The insulating poles of an outdoor breaker are cast in epoxy and bolted down onto a steel box. This part gives each bolt its thread in the resin.

- The pole's foot is 34 mm thick. Each insert is centred 24 mm from two of its edges, and is cast in, with one end level with the underside.
- An M10 bolt comes up through the box's roof and reaches 14 mm into the insert.
- An O-ring of 18 mm bore and 2 mm cord lies round the insert's lower end, in a recess in the resin.
- Four inserts, on a 116 mm square, hold a pole. A conductor pulls the pole sideways with 500 N, 646 mm above the roof, while the closed contacts lift it with 2000 N.
- It must not turn as the bolt is tightened, and liquid resin must not reach the thread.
- 7200 a year, for 600 breakers.

Each insert must hold 500 × 646 / (2 × 116) = 1.4 kN from the conductor and 2000 / 4 = 0.5 kN from the contacts, 1.9 kN in all.

It is 18 mm across, to fit the O-ring, and 24 mm long, which leaves 10 mm of resin above it. A groove 5 mm wide and 1.5 mm deep anchors it. With its knurl, the ring of metal above the groove bears on 69 mm² of resin: 1900 / 69 = 28 MPa, in compression. If the insert were smooth and round all over, only the resin's grip would keep it from turning with the bolt. So the 9 mm above the groove have a straight knurl of 1 mm pitch, 0.4 mm deep; the 10 mm below the groove stay smooth, for the O-ring.

Its end lies level with the foot, so the bolt draws it straight against the roof. The tightening force then stays in metal and doesn't pull on the resin.

The M10 hole is 19 mm deep, 5 mm more than the bolt needs. The last 5 mm stay solid, so resin can't get in from behind.

At 7200 a year, cutting time counts. C360 brass turns and taps fast from bar, and doesn't rust in a damp joint.

The part in CadQuery (millimetres):

```python
"""Foot insert."""

import cadquery as cq

INSERT_D = 18
INSERT_H = 24
KNURL_GROOVES = 56  # 1 mm pitch
KNURL_DEPTH = 0.4


def foot_insert_blank():
    return (
        cq.Workplane("XY")
        .circle(INSERT_D / 2)
        .extrude(10)
        .faces(">Z")
        .workplane()
        .circle((INSERT_D - 3) / 2)
        .extrude(5)
        .faces(">Z")
        .workplane()
        .circle(INSERT_D / 2)
        .extrude(INSERT_H - 15)
        # Straight knurl above the groove, against turning in the resin
        .faces(">Z")
        .workplane()
        .polarArray(INSERT_D / 2, 0, 360, KNURL_GROOVES)
        .polygon(4, 2 * KNURL_DEPTH)
        .cutBlind(15 - INSERT_H)
    )


result = foot_insert_blank().cut(
    cq.Workplane("XY").circle(10 / 2).extrude(INSERT_H - 5)
)
```
